Design the pinion for a small servo motor. Take the motor's front face as datum.

The shaft is 1.0 mm across with a flat, 0.9 mm across the flat, from 0.9 mm above the datum to its end at 2.05. The motor's nose reaches 0.6 and a fixed ceiling is at 2.2. The pinion drives a 54-tooth wheel of module 0.2 and 20° pressure angle at 5.4:1. Its centre is 6.4 mm away, its tip diameter is 11.0 mm, and its teeth span heights 1.0 to 2.0.

Stall torque is 2.7 mN·m and top speed 21,000 rpm, with constant reversals, vibration and some grease. It must not work loose in either direction. We build 50,000 servos a year, with one pinion in each.

A ratio of 5.4:1 against 54 teeth fixes ten teeth. At 20° a standard ten-tooth pinion would be undercut, so I shift the profile outward by 0.5 module, to a tip diameter of 2.56 mm.

Only 0.33 mm of wall is left between tooth root and bore, which suits brass better than a moulding. Drawn pinion wire brings the teeth ready-made. At 50,000 a year each piece is only drilled, broached and parted.

The bore is the shaft's own D shape with 0.02 mm of play. The flat carries the torque through every reversal, and the play leaves room for retaining compound, which stops the pinion creeping along the shaft. A small countersink helps it on. At 1.25 mm long, it covers the wheel's 1.0 mm face with some overlap.

CAD program (build123d, mm):

```python
"""Motor pinion. It slips on the shaft as far as the flat goes; the flat drives it, and retaining compound keeps it there.
z = 0 is its lower end, with the countersink, 0.8 above the motor's front face."""

import math
from collections import namedtuple
from build123d import *

Mesh = namedtuple("Mesh", "module pinion wheel centres shift pinion_d wheel_d backlash z0 z1")  # the pinion's shift; tip diameters; the wheel's faces, as heights in the servo, where the motor's front face is at 14.1
FIRST = Mesh(0.2, 10, 54, 6.4, 0.5, 2.56, 11.0, 0.03, 15.1, 16.1)
PRESSURE_ANGLE, ROOT_CLEARANCE = 20, 0.2  # the clearance in modules
PIN_PLAY = 0.02
PINION_L = 1.25
PINION_PLAY = 0.02
PINION_LEAD = 0.1
MOTOR_SHAFT_D = 1.0
MOTOR_FLAT = 0.9


def turned(outline):
    """A solid of revolution about z from (radius, z) corners."""
    with BuildPart() as solid:
        with BuildSketch(Plane.XZ):
            Polygon(*outline, align=None)
        revolve(axis=Axis.Z)
    return solid.part


def polar(r, angle):
    return r * math.cos(angle), r * math.sin(angle)


def involute(angle):
    return math.tan(angle) - angle


def teeth(mesh, count, shift, tip_d, mate_d, first):
    """An involute gear outline whose roots are single arcs, tangent to both flanks; its first tooth points at this angle."""
    alpha, pitch, tip = math.radians(PRESSURE_ANGLE), 2 * math.pi / count, tip_d / 2
    base, mate_base = (mesh.module * z / 2 * math.cos(alpha) for z in (count, mesh.pinion + mesh.wheel - count))

    def lean(radius):
        return math.acos(min(base / radius, 1))

    def half(radius):
        thick = math.pi / 2 + 2 * shift * math.tan(alpha) - mesh.backlash / mesh.module / 2
        return thick / count + involute(alpha) - involute(lean(radius))

    def root(radius):
        gap = pitch / 2 - half(radius)
        return radius * (math.cos(gap) - math.sin(gap) * (1 - math.sin(gap + lean(radius))) / math.cos(gap + lean(radius)))

    # The flank ends at the mate's deepest contact with the centres at their closest, or lower if the mate's tip needs the room
    action = math.sqrt((mesh.centres - PIN_PLAY) ** 2 - (base + mate_base) ** 2)
    foot = math.hypot(base, max(action - math.sqrt(mate_d**2 / 4 - mate_base**2), 0))
    while root(foot) > mesh.centres - mate_d / 2 - ROOT_CLEARANCE * mesh.module:
        foot -= mesh.module / 100
    flank = [foot + (tip - foot) * k / 7 for k in range(8)]
    with BuildLine() as tooth:
        for side in (-1, 1):
            Spline(*[polar(q, side * half(q)) for q in flank], tangents=[polar(1, side * (half(q) - lean(q))) for q in (foot, tip)])
        Line(polar(tip, -half(tip)), polar(tip, half(tip)))
        ThreePointArc(polar(foot, half(foot)), polar(root(foot), pitch / 2), polar(foot, pitch - half(foot)))
    with BuildSketch() as outline:
        make_face([edge.rotate(Axis.Z, first + 360 * k / count) for k in range(count) for edge in tooth.edges()])
    return outline.sketch


def pinion_teeth(mesh, toward):
    """A tooth points toward the mate."""
    return teeth(mesh, mesh.pinion, mesh.shift, mesh.pinion_d, mesh.wheel_d, toward)


def flatted(play=0):
    """The section of the motor's shaft where it has its flat."""
    with BuildSketch() as section:
        Circle((MOTOR_SHAFT_D + play) / 2)
        with Locations((MOTOR_FLAT + (play - MOTOR_SHAFT_D) / 2, 0)):
            Rectangle(MOTOR_SHAFT_D, 2 * MOTOR_SHAFT_D, align=(Align.MIN, Align.CENTER), mode=Mode.SUBTRACT)
    return section.sketch


mouth = (MOTOR_SHAFT_D + PINION_PLAY) / 2 + PINION_LEAD
with BuildPart() as pinion:
    extrude(pinion_teeth(FIRST, 0), amount=PINION_L)
    extrude(flatted(PINION_PLAY), amount=PINION_L, mode=Mode.SUBTRACT)
    add(turned([(0, 0), (mouth, 0), (0, mouth)]), mode=Mode.SUBTRACT)

result = pinion.part
```
